In a gripper that spreads cartons apart, a rocker shares out the gaps by pushing on slotted links, and this small piece sits between rocker pin and slot so that they don't meet on a line. The pin is hardened, 6 mm in diameter with a 0.6 mm chamfer at its end, and hangs 4.5 mm out of the rocker, whose underside is 5 mm above the plate below; the stainless link between them is 3 mm thick and has a slot 10.2 mm wide and 16 mm long, along which the pin wanders 3.9 mm. It pushes with up to 250 N, turns through about 58° each time the row opens, and gets no regular oil; the gripper line uses 160 a year.

A bare pin in a slot would bear on a line and wear a groove. A square block gives the slot a flat face and the pin a full bore. Running unoiled against hardened and stainless steel, it is phosphor bronze.

It is 10 mm square, with 0.2 mm of play in the slot. The 3.9 mm of travel then needs 13.9 of the slot's 16 mm. Its 1 mm corners leave 8 mm of the face flat, and with the block down on the plate the pin fills 4.5 - 0.6 - 0.2 = 3.7 mm of the bore at full diameter. At 250 N the face sees 250 / (8 × 3) = 10 MPa and the bore 250 / (6 × 3.7) = 11 MPa.

The thickness of 4.76 mm nearly fills the 5 mm under the rocker, so the block is shut in and needs no fastening. The profile is laser cut from sheet with 1 mm corners. The bore is then reamed to 6.03 mm in a jig, because a cut edge is too rough for a pin to turn in.

The part in FreeCAD (millimetres):

```python
"""Slide block."""

import FreeCAD as App
import Part
from FreeCAD import Vector

SLIDER_W = 10
SLIDER_T = 4.76
SLIDER_BORE = 6.03

block = Part.makeBox(SLIDER_W, SLIDER_W, SLIDER_T, Vector(-SLIDER_W / 2, -SLIDER_W / 2, 0))
block = block.makeFillet(1, [e for e in block.Edges if e.BoundBox.ZLength > SLIDER_T / 2])
block = block.cut(Part.makeCylinder(SLIDER_BORE / 2, SLIDER_T))

result = block
Part.show(result)
```
